Two motor speed controllers lie face to face inside a closed drone hull, and their heat has to get out. Design the piece that takes it.

The datum is midway between the two 6 mm spacers that hold the boards apart; these stand at y ±24. The boards' inner faces are at z ±4.5, and each board is 30 mm along x and 56 mm along y. The transistors are 1 mm high, on both boards, within x −7.5 to −0.5 and y −20 to 20. Soft pads 1.5 mm thick go on them and should be pressed in by a third. Leads 2.2 mm thick are soldered to the inner faces at x −12.2 and run off toward −x. Nothing else on these faces stands over 1.5 mm.

The hull's end wall runs from x 16.3 to 18.5. Its notch is 38 mm wide, from z −6.25 up to the cover at z 15.9. Outside there is dripping water, and air that the rotors only stir: the nearest two, 196 mm in radius, turn about x 159.5, y ±208, and their wash goes down beside the notch. The same piece serves both ends of the hull. At the rear the cover's tail runs out over y 2.5 to 29.5, at z 15.9; at the front a bar lies below the notch from x 18.5 to 24.5, with its top at z −8.1. Each board gives off about 2 W in hover. We build 100 a year.

Heat must cross from the boards to the outside air in one piece, so I mill it from aluminium 6061 and anodise it.

A tongue lies between the boards. Pads pressed to 1 mm on 1 mm transistors take 2 mm a side, which leaves 9 − 4 = 5 mm for the tongue. It also clears the other components by at least 0.5 mm, and ends at x −9, 2.1 mm short of the leads. Two 6.2 mm holes drop over the spacers and locate it.

At the wall the tongue joins a plate 3 mm thick and 37.5 mm wide, which fills the notch with 0.25 mm to spare at each side and ends flush with the wall outside. Nine upright fins, 1.5 mm thick and 11 mm long, stand out from it with 3 mm gaps, open at top, bottom and outer end to air and to water. At the rear, though, the cover's tail lies 0.4 mm above three of the eight gaps and part of a fourth, and at the front the bar leaves only 2.1 mm under the inner 6 mm of the gaps. A plain cutter can mill them straight through.

Fins and gaps expose about 50 cm². At 25 W/m²K, which takes a steady breeze, 4 W warms them by 4 / (0.005 × 25) = 32 K. But the fins stand about 34 mm outside the rotors' discs and are partly covered. In nearly still air, at 10 W/m²K, they would warm by 4 / (0.005 × 10) = 80 K. So 32 K can't be counted on: the boards' temperature in hover is still to be tested, at both ends of the hull, before a batch is milled.

The model, in CadQuery:

```python
"""Heat sink. The origin is the middle between the two spacers that locate it."""

import cadquery as cq

ESC_HOLES = 48
TONGUE_W = 57
TONGUE_T = 5
TONGUE_X = (-9, 15.5)
SINK_BASE_T, SINK_SPAN, SINK_FINS, SINK_FIN_T, SINK_GAP, SINK_FIN_L = 3, (-6, 15.5), 9, 1.5, 3, 11  # its fins stand out of the hull's end wall
SINK_W, SINK_HOLE = SINK_FINS * (SINK_FIN_T + SINK_GAP) - SINK_GAP, 6.2

root = TONGUE_X[1] + SINK_BASE_T
sink_h = SINK_SPAN[1] - SINK_SPAN[0]

tongue = (
    cq.Workplane("XY", origin=(TONGUE_X[0], 0, 0))
    .box(TONGUE_X[1] - TONGUE_X[0], TONGUE_W, TONGUE_T, centered=(False, True, True))
    .faces(">Z")
    .workplane(origin=(0, 0, 0))
    .rarray(1, ESC_HOLES, 1, 2)
    .hole(SINK_HOLE)
)
sink = cq.Workplane("XY", origin=(TONGUE_X[1], 0, SINK_SPAN[0])).box(
    SINK_BASE_T + SINK_FIN_L, SINK_W, sink_h, centered=(False, True, False)
)
gaps = (
    cq.Workplane("XY", origin=(root, 0, SINK_SPAN[0]))
    .rarray(1, SINK_FIN_T + SINK_GAP, 1, SINK_FINS - 1)
    .box(SINK_FIN_L, SINK_GAP, sink_h, centered=(False, True, False))
)

result = tongue.union(sink).cut(gaps)
```
